- Closes the top of a camera drone's tail and holds one end of both rear arm hinges.
- Datum: mid-plane (x), rear end of the battery's room (y, rearward), seam with the body (z, into the body).
- Body outline at the seam: 62 mm wide in front, 53 at the tail, 44 long.
- The cover continues the battery's back, which lies at z −11.1. Beside the hinges, from y −8.0 to −0.3, the battery's side walls stop at z −7.3 and leave room for the cover.
- Hinge axes: x ±40, y 7.2, parallel to z. The arm's round spigot, 11.9 mm, enters the cover 2.7 mm.
- Beyond it lies a fixed steel cam, 9.0 × 1.8 mm, outer face at z −5.0, on a pivot head 4.8 × 1.0 mm. Its 3.8 mm tab has an M1.6 thread 7.0 mm from the axis, 35.4° rearward of straight outward.
- The cam passes up to 0.36 N m to the cover.
- Body bosses for 1.9 mm screws end at x ±19.8, y 37, z 12.4.
- Satellite receiver, 28 × 28 × 7.4 mm, centred at y 16.5, must see the sky.
- 60,000 a year.

The receiver has to see through this cover, so metal is out. PC-ABS, injection moulded with 1.3 mm walls, passes the signal and takes knocks. The receiver sits inside a hump that rises 2.4 mm above the back.

Each hinge gets a lug 7.0 mm deep. A bore of 12.05 mm guides the arm's spigot with 0.15 mm of play. Beyond it a pocket follows the cam and its tab, so the tab can't turn: 0.36 N m at 7 mm is 51 N, which the pocket's flanks take instead of the small screw. The screw only clamps, through a 0.8 mm floor, with its 1.3 mm head sunk 1.2 mm from outside, so 0.1 mm stands proud.

A solid lug would sink and warp, so I core it to a 1.8 mm floor and leave a 14.9 mm ring round the bore.

The body's bosses end 12.4 mm beyond the seam. Two hollow posts, 6.2 mm across, reach down to them and hide the screw heads inside.

The part in build123d (millimetres):

```python
"""Tail cover. The brief's datum lies at y 23.0, z 21.1 here; the axes point the same way."""

import math
from functools import cache
from build123d import *

WALL = 1.3  # the usual one
DRAFT = 1.0
ROOT = WALL / 2  # the radius of inside corners between moulded walls
CLEAR = 2.2
HEAD_ROOM = 4.1
TAIL_SEAM = 21.1
BACK = 10.0
HUMP = 7.6
HALF_WIDTH = 31.0
TAIL_FRONT = 23.0
TAIL_PLAN = [(HALF_WIDTH, 45.5, 5.5), (26.6, 50, 2), (26.6, 65.8, 8), (0, 67, 120)]
BEVEL = (4.5, 3.8)  # along the edges of the back: wide, high
HUMP_PLAN = [(18.5, 14.5, 7), (18.5, 59.5, 7)]
TAIL_SCREW = (19.8, 60.0)
TAIL_SCREW_Z = 32.2
REAR_HINGE = (40.0, 30.2, TAIL_SEAM)
REAR_LUG_PLAN = [(28, 18.3), (51.6, 18.3, 10.5), (51.6, 38.7, 9.5), (28, 46.8)]
LUG_BACK = -7.0
CAM_SEAT = -5.0
SPIGOT_D = 11.9
SPIGOT_END = -2.7
SPIGOT_PLAY = 0.15
CAM_BASE = 1.8
CAM_PLAY = 0.1
FLANGE_D, FLANGE_TAB = 9.0, 3.8  # the fixed cam, and the width of the tab that keys it to the cover
LUG_SCREW, LUG_SCREW_SEAT = (7.0, 7.0), -5.8  # radius, and angle from the open arm toward its folding
PIVOT_HEAD = (4.8, 1.0)
REAR_ANGLE = 42.4


def mirrored(half):
    """A whole outline from its right half."""
    return [*half, *[(-c[0], *c[1:]) for c in reversed(half) if c[0] != 0]]


def rectangle(x0, x1, y0, y1, radius=0):
    return [(x0, y0, radius), (x1, y0, radius), (x1, y1, radius), (x0, y1, radius)]


def polar(radius, angle, about=(0, 0)):
    return (about[0] + radius * math.cos(math.radians(angle)), about[1] + radius * math.sin(math.radians(angle)))


def lean(depth, draft=DRAFT):
    return depth * math.tan(math.radians(draft))


def outline(corners, z=0.0, inset=0.0, plane=Plane.XY):
    """A closed line through rounded corners, at height z over the plane, moved inward by inset."""
    points = [Vector(c[0], c[1], z) for c in corners]
    ways = [(b - a).normalized() for a, b in zip(points, points[1:] + points[:1])]
    hand = math.copysign(1, sum(a.X * b.Y - a.Y * b.X for a, b in zip(points, points[1:] + points[:1])))
    bends = []
    for k, corner in enumerate(corners):
        before, after = ways[k - 1], ways[k]
        turn = math.atan2(before.cross(after).Z, before.dot(after))
        left = Vector(-before.Y - after.Y, before.X + after.X).normalized()
        tip = points[k] + left * (hand * inset / math.cos(turn / 2))
        if len(corner) < 3 or not corner[2]:
            bends.append([tip])
            continue
        radius = max(corner[2] - inset * hand * math.copysign(1, turn), 0.2)
        run, rise = radius * math.tan(abs(turn) / 2), radius / math.cos(turn / 2) - radius
        bends.append([tip - before * run, tip + left * math.copysign(rise, turn), tip + after * run])
    edges = []
    for bend, following in zip(bends, bends[1:] + bends[:1]):
        edges += [Edge.make_three_point_arc(*bend)] if len(bend) > 1 else []
        edges.append(Edge.make_line(bend[-1], following[0]))
    return plane * Wire(edges)


def prism(corners, z0, z1, inset=0.0, plane=Plane.XY):
    return Solid.extrude(Face(outline(corners, z0, inset, plane)), plane.z_dir * (z1 - z0))


def drafted(corners, z0, z1, draft=DRAFT, inset=0.0, true_at=None, edge=0.0, plane=Plane.XY):
    """A prism that narrows from z0 to z1 and has its given size at true_at; edge rounds its narrow end."""
    true_at = z0 if true_at is None else true_at
    wires = [outline(corners, z, inset + lean((z - true_at) * math.copysign(1, z1 - z0), draft), plane) for z in (z0, z1)]
    solid = Solid.make_loft(wires, ruled=True)
    if edge:
        solid = solid.fillet(edge, [e for e in solid.edges() if all(abs(plane.to_local_coords(e @ t).Z - z1) < 1e-4 for t in (0, 0.5, 1))])
    return solid


def sharp_edges(shape, inside=False):
    """The outer ones, or the inside corners."""
    sides = {}
    for face in shape.faces():
        for edge in face.edges():
            sides.setdefault(edge, []).append((face.normal_at(edge @ 0.5), edge % 0.5))
    turns = {edge: faces[0][0].cross(faces[-1][0]).dot(faces[0][1]) for edge, faces in sides.items()}
    return [edge for edge, turn in turns.items() if (-turn if inside else turn) > 0.3]


def rooted(room, radius=ROOT, opens=Axis.Z):
    """A room with all sharp edges rounded but those of its mouth: they become inside corners of the moulding round it."""
    room = room.solid()
    mouth = room.faces().sort_by(opens)[-1].edges()
    return room.fillet(radius, [edge for edge in sharp_edges(room) if edge not in mouth])


def peg(at, d, z0, z1, draft=DRAFT, true_at=None, edge=0.0, plane=Plane.XY):
    """A round boss or core pin that narrows from z0 to z1."""
    true_at, way = z0 if true_at is None else true_at, math.copysign(1, z1 - z0)
    radii = [d / 2 - lean((z - true_at) * way, draft) for z in (z0, z1)]
    foot = Plane(plane.from_local_coords((*at[:2], z0)), plane.x_dir, plane.z_dir * way)
    solid = Solid.make_cone(*radii, abs(z1 - z0), foot) if draft else Solid.make_cylinder(d / 2, abs(z1 - z0), foot)
    return solid.fillet(edge, solid.faces().sort_by(Axis(foot.origin, foot.z_dir))[-1].edges()) if edge else solid


def rod(at, d, z0, z1, plane=Plane.XY):
    return peg(at, d, z0, z1, 0, plane=plane)


def across(side_view, half=90.0):
    """A side view (y, z), drawn across the whole width."""
    return prism(side_view, -half, half, plane=Plane.YZ)


def both(*shapes):
    return [s for shape in shapes for s in (shape, shape.mirror(Plane.YZ))]


def pairs(*spots):
    return [(side * x, *rest) for x, *rest in spots for side in (1, -1)]


def flange_tab(at, turn, z0, z1, true_at, inset=0.0):
    """The tab that carries the cover's screw."""
    plan = rectangle(0, LUG_SCREW[0] + FLANGE_TAB / 2, -FLANGE_TAB / 2, FLANGE_TAB / 2, 1.7)
    return drafted(plan, z0, z1, 0.5, inset, true_at).rotate(Axis.Z, turn).translate((*at[:2], 0))


def hinge_seat(hinge, turn):
    """The journal for the arm, the pockets for the flange and the pivot's head, and the screw's hole."""
    level, seat = hinge[2], hinge[2] + CAM_SEAT
    journal = [peg(hinge, SPIGOT_D + SPIGOT_PLAY, level + 1, seat + CAM_BASE, 0.5, level + SPIGOT_END), peg(hinge, SPIGOT_D + 0.9, level + 0.2, level - 0.6, 35, level)]
    pockets = [peg(hinge, FLANGE_D + CAM_PLAY, level, seat, 0.5, seat), flange_tab(hinge, turn, level + 1, seat, seat, -CAM_PLAY / 2), peg(hinge, PIVOT_HEAD[0] + 0.3, level, seat - PIVOT_HEAD[1] - 0.1, true_at=seat)]
    return [*journal, *pockets, peg(polar(LUG_SCREW[0], turn, hinge), 1.8, seat + 0.5, level + LUG_SCREW_SEAT - 0.3, true_at=level + LUG_SCREW_SEAT)]


def lug_screw_recess(hinge, turn):
    seat = hinge[2] + LUG_SCREW_SEAT
    return peg(polar(LUG_SCREW[0], turn, hinge), 3.5, seat - 2, seat, true_at=seat)


REAR_TAB = REAR_ANGLE - LUG_SCREW[1]


def back_shell(plan, top, inset=0.0):
    """The bevelled back that the battery and the tail cover share."""
    wide, high = BEVEL
    levels = [(top, lean(TAIL_SEAM - top)), (BACK + high + 0.4 * inset, lean(TAIL_SEAM - BACK - high)), (BACK + inset, wide - 0.6 * inset)]
    shell = Solid.make_loft([outline(plan, z, step + inset) for z, step in levels], ruled=True)
    return shell.fillet(2.2 - inset, [e for e in shell.edges() if e.bounding_box().size.Z < 0.01 and e.center().Z < top - 1])


def hump(inset=0.0):
    """Over the satellite antenna."""
    return drafted(mirrored(HUMP_PLAN), BACK + 1 + inset, HUMP + inset, 32, inset, BACK + inset, 2.0 - inset)


def humped_back(plan, top, inset=0.0):
    with BuildPart() as back:
        add([back_shell(plan, top, inset), hump(inset)])
        flat = back.faces().filter_by(Plane.XY).sort_by(Axis.Z)[1]
        fillet(flat.inner_wires()[0].edges(), ROOT + inset)
    return back.part


@cache
def tail_cover_outside():
    with BuildPart() as shell:
        add(humped_back(mirrored([(HALF_WIDTH, 0, 6), *TAIL_PLAN]), TAIL_SEAM + 1))
        add(across([(TAIL_FRONT, 30), (TAIL_FRONT + lean(25), 5), (-10, 5), (-10, 30)]), mode=Mode.SUBTRACT)
        lug = [(29.8, REAR_LUG_PLAN[0][1], 1.8), *REAR_LUG_PLAN[1:3], (29.8, 46.2, 1.8)]
        add(both(drafted(lug, TAIL_SEAM + 1, TAIL_SEAM + LUG_BACK, 2, true_at=TAIL_SEAM, edge=1.5)))
        add([rod(at, 9, TAIL_SEAM - 2, TAIL_SCREW_Z + 2) for at in pairs(TAIL_SCREW)])
        add([peg(at, HEAD_ROOM - 0.1, 5, TAIL_SCREW_Z, 0.5, TAIL_SCREW_Z) for at in pairs(TAIL_SCREW)], mode=Mode.SUBTRACT)
        add(both(lug_screw_recess(REAR_HINGE, REAR_TAB)), mode=Mode.SUBTRACT)
    return shell.part


@cache
def tail_cover_inside():
    with BuildPart() as room:
        front_wall = across([(TAIL_FRONT + WALL, 30), (TAIL_FRONT + WALL + lean(25), 5), (-10, 5), (-10, 30)])
        add(rooted(humped_back(mirrored([(HALF_WIDTH, 0, 6), *TAIL_PLAN]), TAIL_SEAM + 2, WALL) - front_wall))
        add(prism(rectangle(-80, 80, -15, 100), TAIL_SEAM, 60))
        coring = drafted([(31.2, 20, 1), (49.7, 20, 10), (49.7, 37.6, 8.4), (31.2, 43.8, 1)], TAIL_SEAM + 1, TAIL_SEAM + LUG_BACK + 1.8, 2, true_at=TAIL_SEAM, edge=ROOT)
        add(both(coring - peg(REAR_HINGE, SPIGOT_D + 3, TAIL_SEAM + LUG_BACK, TAIL_SEAM + 2, true_at=TAIL_SEAM) - flange_tab(REAR_HINGE, REAR_TAB, TAIL_SEAM + LUG_BACK, TAIL_SEAM + 2, TAIL_SEAM, -1.8)))  # round the journal
        add(both(*hinge_seat(REAR_HINGE, REAR_TAB)))
        top = TAIL_SCREW_Z + WALL
        add([peg(at, 6.2, 9, top, 0.5, top) for at in pairs(TAIL_SCREW)], mode=Mode.SUBTRACT)
        add([peg(at, CLEAR, top + 1, TAIL_SCREW_Z - 0.5, true_at=TAIL_SCREW_Z) for at in pairs(TAIL_SCREW)])
    return room.part


with BuildPart() as cover:
    add(tail_cover_outside())
    add(tail_cover_inside(), mode=Mode.SUBTRACT)

result = cover.part
```
